A square solar panel, 4 m over its corners, has a main tube along one diagonal. Two arms form the other diagonal; design one arm. Distances are from the panel's centre.

- The arm starts on the side face of the main tube, at 20 mm, and ends at the corner, at 2,000 mm.
- The main tube is 40 x 40 mm aluminium. Cloth that carries the cells is glued across both in one plane.
- Two 20 mm square rim tubes meet the arm's sides at 45°, about 1,966 mm out, flush with the cloth side.
- The arm carries at most 6 kg of cells, cloth and rim, centred 0.67 m out, and its own weight.
- The outer end is closed with a plug, because slack hull cloth can touch it.
- -70 to +50 °C. Four pieces a year.

This is a cantilever 1,980 mm long, with a flat top for the cloth. A square tube of 40 x 40 x 1.5 mm in 6063-T6 does it, sawn square at both ends and welded to the main tube and the rim. At 40 mm it has the main tube's height, so the cloth lies flat over both.

The arm weighs 1.2 kg. Load and own weight give 9.81 x (6 x 0.67 + 1.2 x 0.99) = 51 N m at the root. The section modulus is 2,860 mm³, so the stress is 18 MPa, low enough for metal softened by the weld.

There are no holes. The open outer end takes a standard plug for this tube, so no sawn edge faces the hull.

The model, in OpenSCAD:

```openscad
// Cross spar.

$fn = 96;

TUBE_WALL = 1.5;
PANEL_R = 2000;
SPAR = 40;

eps = 0.01;

// Square tube along x.
module box_tube(side, wall, start, end) {
    inner = side - 2 * wall;
    difference() {
        translate([start, -side / 2, -side / 2])
            cube([end - start, side, side]);
        translate([start - eps, -inner / 2, -inner / 2])
            cube([end - start + 2 * eps, inner, inner]);
    }
}

module cross_spar() {
    box_tube(SPAR, TUBE_WALL, SPAR / 2, PANEL_R);
}

cross_spar();
```
